A ball-screw drive in a walking exoskeleton needs a piece between its frame and its motor; 400 a year.

Heights count up from the frame's top face, on the screw's axis. The frame has a 22 mm bore with two thrust bearings, topped by a shim whose upper face lies at −1.5. You must hold them down against 2.1 kN of upward thrust. Four M3 threads lie at (±12, ±12). The motor's face is at 30, with a 22 mm pilot 2 mm long, and M4 threads at (±10, ±22). Its peak torque is 1.5 N m.

A coupling 20 mm in diameter turns inside, from 3.5 to 27.5. Its two clamp screws, at heights 8 and 22.5 and 6.7 mm off the axis, are tightened from the side once the motor is on; their heads swing out to 10.4 mm from the axis. The motor's leads drop past at (−24.5, 0). A cap with an inside diameter of 66 mm goes over it all, indoors.

The piece is round and must line up two 22 mm seats, so I turn it from 7075 bar and drill it afterwards.

A spigot 1.5 mm long enters the frame's bore and presses on the shim, so the same piece centres itself and holds the bearings. The 2.1 kN goes into four M3 screws, about 530 N each.

Between two 4 mm flanges runs a tube with a 22 mm bore, 1 mm clear of the coupling and 0.6 mm clear of its clamp screws' heads, and a 27 mm outside. That leaves room for the M3 heads beside it. The lower flange is only 40 mm across, so a key reaches the M4 screws from below, past its rim. The upper one is 60 mm, with 6.2 mm holes over the M3 screws to let them and their driver through.

Two 5 mm holes in the tube reach the clamp screws, and a notch 8.5 mm wide passes the leads. It is anodised.

The part in build123d (millimetres):

```python
"""Motor mount. Its spigot preloads the thrust bearings through a shim, which is picked to suit."""

import math
from build123d import *

MOUNT_HEIGHT, MOUNT_FLANGE, MOUNT_WAIST = 30, 4, 13.5
MOUNT_HOLES = [(x, y) for x in (-12, 12) for y in (-12, 12)]
MOTOR_HOLES = [(x, y) for x in (-10, 10) for y in (-22, 22)]
COUPLING_SCREWS = (8, 22.5)
COUPLING_CLAMP = (3, 6.7)
LEAD_OFFSET = -24.5  # where the motor's leads go down


def outline(corners):
    """A face on the XY plane from corners (x, y), or (x, y, radius) where they are rounded."""
    points, ends = [Vector(c[0], c[1]) for c in corners], []
    for k, (p, c) in enumerate(zip(points, corners)):
        if len(c) < 3 or not c[2]:
            ends.append((p,))
            continue
        a, b = (points[k - 1] - p).normalized(), (points[(k + 1) % len(points)] - p).normalized()
        half = math.acos(a.dot(b)) / 2
        run = c[2] / math.tan(half)
        ends.append((p + a * run, p + (a + b).normalized() * (c[2] / math.sin(half) - c[2]), p + b * run))
    edges = []
    for here, after, p, q in zip(ends, ends[1:] + ends[:1], points, points[1:] + points[:1]):
        if len(here) == 3:
            edges.append(Edge.make_three_point_arc(*here))
        assert (after[0] - here[-1]).dot((q - p).normalized()) > -1e-6, f"radii overlap between {p} and {q}"
        if (after[0] - here[-1]).length > 1e-6:
            edges.append(Edge.make_line(here[-1], after[0]))
    face = Face(Wire(edges))
    return face if face.normal_at().Z > 0 else -face


def oblong(x0, y0, x1, y1, r=0):
    return [(x0, y0, r), (x1, y0, r), (x1, y1, r), (x0, y1, r)]


SIDE = Plane.XY  # sketch in x, y; thickness along z
X = Vector(1, 0, 0)
Z = Vector(0, 0, 1)


def pad(corners, low, high, plane=SIDE, mode=Mode.ADD):
    """Extrudes an outline between two levels over a plane."""
    face = outline(corners) if isinstance(corners, list) else corners
    extrude(plane.offset(min(low, high)) * face, abs(high - low), dir=plane.z_dir, mode=mode)


def pocket(corners, low, high, plane=SIDE):
    pad(corners, low, high, plane, Mode.SUBTRACT)


def spun(profile, places=((0, 0, 0),), way=Z, mode=Mode.ADD):
    """Revolves a profile of (radius, height) at each place, with its height along way."""
    solid = Solid.revolve(Plane.XZ * outline(profile), 360, Axis.Z)
    add([Plane(tuple(p), z_dir=way) * solid for p in places], mode=mode)


def holes(places, way, d, depth, lead=0):
    """Plain holes that go in along way, with a lead-in chamfer if one is given."""
    mouth = [(d / 2 + lead, 0), (d / 2, lead)] if lead else [(d / 2, 0)]
    spun([(0, 0), *mouth, (d / 2, depth), (0, depth)], places, way, Mode.SUBTRACT)


CLEAR = {2.5: 2.9, 3: 3.4, 4: 4.5, 5: 5.5, 6: 6.6, 8: 9}


def at_z(points, z):
    return [(p[0], p[1], z) for p in points]


MOTOR_MOUNT = [(9.5, -1.5), (10.6, -1.5), (10.98, -1.1), (10.98, 0), (20, 0), (20, MOUNT_FLANGE), (MOUNT_WAIST, MOUNT_FLANGE), (MOUNT_WAIST, MOUNT_HEIGHT - MOUNT_FLANGE),
               (30, MOUNT_HEIGHT - MOUNT_FLANGE), (30, MOUNT_HEIGHT), (11.4, MOUNT_HEIGHT), (11, MOUNT_HEIGHT - 0.4), (11, 2.5), (9.5, 2.5)]

with BuildPart() as p:
    spun(MOTOR_MOUNT)
    holes(at_z(MOUNT_HOLES, 0), Z, CLEAR[3], MOUNT_FLANGE)
    holes(at_z(MOUNT_HOLES, MOUNT_HEIGHT), -Z, 6.2, MOUNT_FLANGE)  # way in for the screws and their driver
    holes(at_z(MOTOR_HOLES, MOUNT_HEIGHT), -Z, CLEAR[4], MOUNT_FLANGE)
    pocket(oblong(-40, -4.25, LEAD_OFFSET + 4.25, 4.25, 4.25), MOUNT_HEIGHT - MOUNT_FLANGE, MOUNT_HEIGHT)  # notch for the motor's leads
    holes([(MOUNT_WAIST, COUPLING_CLAMP[1], z) for z in COUPLING_SCREWS], -X, 5, MOUNT_WAIST - 4)  # way in for the clamp screws and their key

result = p.part
```
